Seven full 5 litre cans, 350 N in all, stand on a shelf over the plinth of a tissue processor. Drain windows cut the plinth's top into bars 28 mm wide and 264 mm long, running front to back, and this part props them near mid-length, 93 mm in front of the cabinet's middle. It stands inside the spill tray, which reaches from 223 mm in front of the middle to 123 mm behind it. The tray's floor is 52 mm below the underside of the plinth's top, the skirts at its ends are 696 mm apart, and the upper corners have a 2 mm inside radius. The tray has to hold 10 litres of formalin, alcohol or xylene wherever the spill falls. We need 400 a year.

The bars need a support across the full width, and the spill must still get past it. A plate on edge does both: 2 mm thick, 52 mm high and 696 mm long, laser-cut from stainless 304 so that it can lie in formalin and be welded to the stainless plinth.

Even if it carried all the cans as a simple beam between the skirts, the stress would be 350 N x 696 mm / 8 / 901 mm³ = 34 MPa, so 2 mm is enough.

Without openings it would split the tray. The front part would hold only 129 x 696 x 52 mm = 4.7 litres and the rear part 7.8, both short of 10. Two notches, 30 mm wide and 6 mm high, therefore join them at floor level. They are centred 68 mm from the ends, where the bending is small. The top corners are rounded 2 mm to clear the plinth's bends.

The model, in OpenSCAD:

```openscad
// Bearer. Props the plinth's bars under the middle of the shelf; spills run through its notches.
// x = 0 is the middle of the plate's thickness, 93 mm in front of the cabinet's middle; z = 0 is the ground, 12 mm below the plate.

$fn = 96;

THICK = 2;
SIDE = 350;
BASE = 66;
SUMP_Z = 10;

eps = 0.01;

y = SIDE - THICK;
floor_z = SUMP_Z + THICK;
top = BASE - THICK;

// Extrudes an outline from a to b along X. Its (u, v) are (y, z).
module prism_x(a, b) {
    translate([a, 0, 0])
        rotate([90, 0, 90])
            linear_extrude(b - a)
                children();
}

module block(x0, x1, y0, y1, z0, z1) {
    translate([x0, y0, z0])
        cube([x1 - x0, y1 - y0, z1 - z0]);
}

// A plate with its upper corners rounded.
module plate() {
    hull() {
        translate([-y, floor_z])
            square([2 * y, top - THICK - floor_z]);
        for (side = [-1, 1])
            translate([side * (y - THICK), top - THICK])
                circle(THICK);
    }
}

difference() {
    prism_x(-1, 1) plate();
    for (middle = [-280, 280])
        block(-1 - eps, 1 + eps, middle - 15, middle + 15, floor_z - eps, floor_z + 6);
}
```
